- Hangs a spinning spray head under a drone's rear motor, clear of the arm.
- Datum: underside of the motor clamp, with depths downward.
- Clamp: four 3.5 mm tapping screws at 56 x 30 mm, driven from below.
- Spray motor: 38 mm across, its top at 105 mm, with two M3 screws from above, 18 mm apart.
- A solenoid valve lies across the top, against the clamp. Its body is up to 18.8 mm wide and 18 mm deep, and it has a round spigot of 36.6 mm, 3 mm deep. Its coil hangs down opposite the hose, from 22 mm out.
- A hose of 10 mm runs straight down beside the stalk, its axis 27 to 28 mm from the middle. Its 14 mm nut starts 21 mm down.
- Load: about 0.3 kg, centred 135 mm down, with shocks of 10 g.
- Constant spray and washing.
- 40,000 a year.

A hollow post is the stiffest light way to hold a spinning head about 100 mm down, and glass-filled nylon stands the spray. It is one moulding.

The tube starts at 42 mm and tapers to 34 mm with a constant 2.5 mm wall. The taper is the mould's draft, and it also keeps the post clear of the hose and its nut. The 37 mm mouth centres the valve's spigot. A 3 mm floor takes the motor's two screws, which a long driver reaches from above before the valve goes in. Spray and wash water creep in past the valve, and without a drain up to 70 ml could stand on the floor. So the foot has a notch 4 mm wide and 5 mm high, through the wall and the floor's rim on the side toward the hose, which is the lowest because the arm rises 7.5° outward. A hole in the floor alone would be shut by the motor's top. The mould's lower half forms the notch.

A notch through the top lets the valve lie across the post, so the stalk clamps round it without a bracket. The walls that remain are loaded most just under the flange: 0.3 kg at 10 g is 29 N, times 130 mm is 3.8 N m, or about 2.9 MPa. The flange is 70 x 44 mm and 4.5 mm thick, and carries the four clamp screws outside the tube. The notch splits it in two, and its ears are the weakest section: a shock across the notch puts 4.0 N m on the clamp, which hangs on two screws about 30 mm from where the other half bears. That is 66 N a screw, 9.4 mm outside the tube, or about 15 MPa in an ear 12.6 mm wide. Wet glass-filled nylon bears several times that.

CAD program (build123d, mm):

```python
"""Stalk. The origin is on the arm's axis, 30 mm above the underside of the motor clamp, and z points up."""

import math
from build123d import *

ADD = Mode.ADD
CUT = Mode.SUBTRACT


def corners(x, y):
    return [(x, y), (-x, y), (-x, -y), (x, -y)]


CAP_BOTTOM = -30
STALK_SCREWS, STALK_FLANGE_Z, STALK_END = corners(28, 15), CAP_BOTTOM - 4.5, -135
VALVE_Z = -39
SPRAY_MOTOR_SCREWS = [(0, 9), (0, -9)]


def rounded(length, width, radius=0, at=(0, 0)):
    with BuildSketch() as sketch, Locations(at):
        RectangleRounded(length, width, radius) if radius else Rectangle(length, width)
    return sketch.sketch


def outline(points, radius=0):
    area = sum(a[0] * b[1] - b[0] * a[1] for a, b in zip(points, [*points[1:], points[0]]))
    with BuildSketch() as sketch:
        Polygon(*(points if area > 0 else points[::-1]), align=None)
        if radius:
            fillet(sketch.vertices(), radius)
    return sketch.sketch


def draw(sketch, z0, z1, taper=0, mode=ADD, plane=Plane.XY):
    """Extrudes a sketch, or a list of them, from z0 to z1; with a taper it narrows toward z1."""
    faces = [plane.offset(z0) * face for one in (sketch if isinstance(sketch, list) else [sketch]) for face in one.faces()]
    return extrude([face if z1 > z0 else -face for face in faces], abs(z1 - z0), taper=taper, mode=mode)


def posts(points, d, z0, z1, taper=0, mode=ADD, plane=Plane.XY):
    """Round bosses or holes, d across at z0."""
    r0, r1 = d / 2, d / 2 - abs(z1 - z0) * math.tan(math.radians(taper))
    with Locations(*[plane.location * Pos(*at, (z0 + z1) / 2) * Rot(X=180 * (z1 < z0)) for at in points]):
        return Cone(r0, r1, abs(z1 - z0), mode=mode) if taper else Cylinder(r0, abs(z1 - z0), mode=mode)


def disc(d, z0, z1, taper=0, mode=ADD, plane=Plane.XY):
    return posts([(0, 0)], d, z0, z1, taper, mode, plane)


def valve_notch():
    with BuildPart() as notch:
        draw(outline([(-10, CAP_BOTTOM + 12), (-8.6, VALVE_Z - 9), (8.6, VALVE_Z - 9), (10, CAP_BOTTOM + 12)], 3), -40, 40, plane=Plane.YZ)
    return notch.part


with BuildPart() as stalk:
    draw(rounded(70, 44, 9), CAP_BOTTOM, STALK_FLANGE_Z, 2)
    disc(42, CAP_BOTTOM, STALK_END, 2.2)
    disc(37, CAP_BOTTOM, STALK_END + 3, 2.2, CUT)
    add(valve_notch(), mode=CUT)
    posts(STALK_SCREWS, 4, CAP_BOTTOM, STALK_FLANGE_Z, 0.6, CUT)
    posts(SPRAY_MOTOR_SCREWS, 3.4, STALK_END, STALK_END + 3, mode=CUT)
    draw(rounded(6, 4, at=(-16, 0)), STALK_END, STALK_END + 5, 1, CUT)  # drain, on the low side toward the hose

result = stalk.part
```
